This gear turns the drive of a toy truck through a right angle, from a lengthwise shaft to a wheel axle. Measure z along the axle from the lengthwise shaft's axis, which crosses the axle's line at right angles.

- Pinion: 10 teeth, module 0.5, 20 degrees, tip radius 3.1 mm. Its teeth lie 5.25 to 9.85 mm from the axle.
- Reduction: 2.6 to 1.
- Axle: steel hexagon, 2.0 mm across flats. The gear is pressed on in a jig and must carry the torque.
- Thrust: a fixed boss, 4.7 mm across, faces the gear at z = 6.7 mm.
- Room: 7.4 mm radius round the axle.
- Load: 28 mN m with the motor stalled, at 38 rpm otherwise. No lubrication can be counted on.
- Quantity: 200,000 a year.

A ratio of 2.6 on 10 teeth means 26 teeth, a pitch radius of 6.5 mm. The pinion's side faces the gear, so the teeth stand on the face of a crown, with their pitch plane at z = 2.5 mm. I mould it in acetal, which runs dry against a plastic pinion and a plastic boss.

Stalled, the teeth carry 28/6.5 = 4.3 N. They are 0.95 mm long, from 6.2 to 7.15 mm radius, and about 1.2 mm thick at most of the root. The bending stress is near 25 MPa, well inside what acetal takes.

Tooth pressure pushes the gear away from the pinion. The 4.6 mm hub therefore runs on to z = 6.6 and leans on the boss after 0.1 mm. The hub is 5.1 mm long, which keeps the crown square on a thin axle. Its hexagon bore is 1.96 mm across flats, with a lead-in at the end where the axle enters. The flats take the torque, and the press only holds its place.

The part in build123d (millimetres):

```python
"""Axle crown. z = 0 is the truck's middle plane. The maker presses it onto its axle in a jig, and bags the two as one part."""

import math
from build123d import *

SNUG = 0.04
LEAD_IN = 0.3
DRIVE_PINION = (0.5, 10, 0.3, 0.95, 1.35)
AXLE_CROWN = (0.5, 26)
CROWN_DEPTHS, CROWN_TOOTH = (0.65, 1.55), [(-0.6, 0.32, 0.82), (0.1, 0.37, 1.26), (1.3, 0.25, 1.28)]  # in modules: addendum and dedendum; each section's place outside the pitch circle, and its half widths
HEX_AF = 2.0
CROWN_BACK = 4.6
SUBTRACT = Mode.SUBTRACT


def across(axis, at=0.0):
    """The sketch plane square to an axis. Its coordinates are (y, z), (x, z) or (x, y)."""
    return {"x": Plane.YZ.offset(at), "y": Plane.XZ.offset(-at), "z": Plane.XY.offset(at)}[axis]


def outline(points):
    """A polygon; a third number rounds that corner."""
    corners = [p[:2] for p in points]
    clockwise = sum(a[0] * b[1] - a[1] * b[0] for a, b in zip(corners, corners[1:] + corners[:1])) < 0
    with BuildSketch() as sketch:
        Polygon(*(corners[::-1] if clockwise else corners), align=None)
        for u, v, radius in (p for p in points if len(p) == 3):
            fillet(sketch.vertices().sort_by_distance((u, v, 0))[0], radius)
    return sketch.sketch


def mirrored(points, flip=0):
    """A whole outline from its half: the first or the second coordinate changes sign."""
    return outline(points + [tuple(-c if k == flip else c for k, c in enumerate(p)) for p in points[::-1]])


def discs(d, *centres):
    with BuildSketch() as sketch:
        with Locations(*(centres or [(0, 0)])):
            Circle(d / 2)
    return sketch.sketch


def hexagon(across_flats):
    with BuildSketch() as sketch:
        RegularPolygon(across_flats / 2, 6, major_radius=False)
    return sketch.sketch


def pad(axis, sketch, start, end, taper=0.0, mode=Mode.ADD):
    """Extrudes a sketch along an axis from start to end, narrowing by the taper."""
    way = math.copysign(1, end - start) * (-1 if axis == "y" else 1)
    with BuildPart() as feature:
        extrude(sketch, amount=abs(end - start), dir=(0, 0, way))
        if taper:
            for solid in feature.solids():
                add(solid, mode=SUBTRACT)
                add(solid.draft([f for f in solid.faces() if abs(f.normal_at().Z) < 0.01], Plane.XY, taper * way))
    add(across(axis, start) * feature.part, mode=mode)


def cut(axis, sketch, start, end, taper=0.0):
    pad(axis, sketch, start, end, taper, SUBTRACT)


def turn(axis, centre, profile, mode=Mode.ADD):
    """Revolves (radius, place along the axis) points about a line through centre; an open profile closes on that line."""
    points = profile if profile[0] == profile[-1] else [(0, profile[0][1]), *profile, (0, profile[-1][1])]
    points = [(p[0], -p[1] if axis == "y" else p[1], *p[2:]) for p, before in zip(points, points[-1:] + points) if p != before]
    with BuildPart() as feature:
        revolve(Plane.XZ * outline(points), Axis.Z)
    add(across(axis) * Pos(*centre) * feature.part, mode=mode)


def bore(axis, centre, profile):
    turn(axis, centre, profile, SUBTRACT)


def shaft_seat(mouth, end, size, hexagonal=False):
    """A bore on the z axis for a round or hexagon shaft, with a lead-in at its mouth."""
    cut("z", hexagon(size) if hexagonal else discs(size), mouth, end)
    wide = size / 2 + LEAD_IN
    bore("z", (0, 0), [(wide, mouth), (wide - 0.4, mouth + math.copysign(0.4, end - mouth))])


def pitch_radius(module, count, *profile):
    return module * count / 2


def crown(module, count, back):
    """A crown wheel's rim and teeth: they point to -z, with the pitch plane on z = 0 and one tooth on +x."""
    tip, root = (module * depth for depth in CROWN_DEPTHS)
    inner, outer = module * (count / 2 + CROWN_TOOTH[0][0]) - 0.2, module * (count / 2 + CROWN_TOOTH[-1][0]) + 0.05
    with BuildPart() as tooth:
        loft([across("x", module * (count / 2 + out)) * mirrored([(module * narrow, -tip), (module * wide, root + 0.1)]) for out, narrow, wide in CROWN_TOOTH], ruled=True)
    with BuildPart() as rim:
        turn("z", (0, 0), [(inner, root), (outer, root), (outer, back), (inner, back), (inner, root)])
        with PolarLocations(0, count):
            add(tooth.part)
    return rim.part


pitch_plane, back = pitch_radius(*DRIVE_PINION), CROWN_BACK
with BuildPart() as gear:
    with Locations((0, 0, pitch_plane)):
        add(crown(*AXLE_CROWN, back - pitch_plane))
    pad("z", discs(2 * pitch_radius(*AXLE_CROWN)), back - 1.1, back)
    pad("z", discs(4.6), 1.5, back + 2)
    shaft_seat(1.5, back + 2, HEX_AF - SNUG, hexagonal=True)

result = gear.part
```
